Stones and sticks ride up between the rubber belt and the outer side plate of our crawler's track frame. Please design a guard ledge along the plate's lower edge, one per track, 20 a year.

Datum: the plate's rear lower corner, x forward. The plate is 7.9 mm structural steel, and its lower edge runs straight for 1290 mm. Keep the edge free from x = 1045 on, where a cover is screwed to the plate. The belt's edge lies 33 mm outside the plate's face, and the ledge must not reach it. The belt's inner face runs about 20 mm below the ledge. A wedged stone can lift the ledge's free edge with 1 kN over 100 mm of length. It works in mud and is painted with the frame.

This is a flat strip welded on edge to the side plate, so I cut it from sheet by laser, with no bends.

It stands out 26 mm. That covers most of the 33 mm to the belt's edge and leaves 7 mm for a belt that wanders. Along the plate it is 1000 mm long, which ends it short of the cover.

Both ends slope: the free edge is 35 mm shorter at the front and 30 mm at the rear. Brush and stones slide off a slope, where a square corner would catch them.

For thickness I take 6.35 mm plate. With 1 kN at 26 mm, spread over 100 mm, the root sees 26 N·m on 672 mm³, or about 39 MPa. S355 matches the side plate, so the same welding procedure serves both.

CAD program (CadQuery, mm):

```python
"""Track skirt. x = 0 lies 600 mm forward of the side plate's rear lower corner, so the ledge runs from 10 to 1010 mm forward of that corner; y = 0 is the plate's outer face."""

import cadquery as cq

T6 = 6.35


def make_track_skirt():
    return (
        cq.Workplane("XY")
        .polyline([(-590, 0), (410, 0), (375, 26), (-560, 26)])
        .close()
        .extrude(T6)
    )


result = make_track_skirt()
```
